A vertical compressor shaft turns at 3,400 rpm with its foot in oil. It has a blind bore, 9.8 across and 114 deep, from which 3 mm cross holes feed three bearings. The highest of these holes is 83 above the foot; one more, at 112, vents gas from the bore. The oil outside stands at about 74. A pressed-in pickup with a 5 mm mouth closes the lowest 6 mm of the bore.

Oil entering the smooth bore would slip and not turn with the shaft. Design the part that makes it turn. It goes in from below before the pickup, must stay put without a fastener in hot oil and helium, and must leave the bore and the cross holes open. 400 a year.

Oil that turns fully with the shaft moves at 356 rad/s × 4.9 mm = 1.74 m/s at the wall, worth 155 mm of head. At the rim of the pickup's mouth it already has 40 mm, so about 115 mm is left to lift it, and the top bearing needs only 9 mm above the oil level.

A strip across the bore is enough to drag the oil round. I fold it into a shallow V, 3.9 deep, which measures 10.1 across its outer corners. In the 9.8 bore the V closes by 0.3 and holds itself by its spring. That calls for spring steel; 301 strip, 0.3 thick, is laser-cut and creased over a mandrel with a 1.2 inside radius.

The strip fills about 5% of the bore's section, and its thin edge can't shut a 3 mm hole. It is 40 long, so it sets the oil turning right above the pickup.

The part in FreeCAD (millimetres):

```python
"""Oil paddle. A V of strip that springs into the shaft's bore and takes the oil round with it.

The z axis is the bore's, and z = 0 is the strip's lower end, 6 above the shaft's foot.
"""

import math

import FreeCAD as App
import Part
from FreeCAD import Vector

OIL_BORE = 9.8
PADDLE_L = 40
PADDLE_T = 0.3


def folded(half, drop, t, r):
    """The section of a folded sheet, from the half width and depth of its middle line's V."""
    slope = math.atan2(drop, half)
    centre = Vector(0, -drop + (r + t / 2) / math.cos(slope), 0)
    out_l = Vector(-math.sin(slope), -math.cos(slope), 0)
    out_r = Vector(math.sin(slope), -math.cos(slope), 0)
    down = Vector(0, -1, 0)
    tip_l, tip_r = Vector(-half, 0, 0), Vector(half, 0, 0)

    # Outside of the fold, left to right
    a = tip_l + out_l * (t / 2)
    b = centre + out_l * (r + t)
    c = centre + out_r * (r + t)
    d = tip_r + out_r * (t / 2)
    # Inside of the fold, right to left
    e = tip_r - out_r * (t / 2)
    f = centre + out_r * r
    g = centre + out_l * r
    h = tip_l - out_l * (t / 2)

    edges = [
        Part.LineSegment(a, b).toShape(),
        Part.Arc(b, centre + down * (r + t), c).toShape(),
        Part.LineSegment(c, d).toShape(),
        Part.LineSegment(d, e).toShape(),
        Part.LineSegment(e, f).toShape(),
        Part.Arc(f, centre + down * r, g).toShape(),
        Part.LineSegment(g, h).toShape(),
        Part.LineSegment(h, a).toShape(),
    ]
    return Part.Face(Part.Wire(edges))


half, drop = OIL_BORE / 2 + 0.05, 4
result = folded(half, drop, PADDLE_T, 4 * PADDLE_T).extrude(Vector(0, 0, PADDLE_L))
Part.show(result)
```
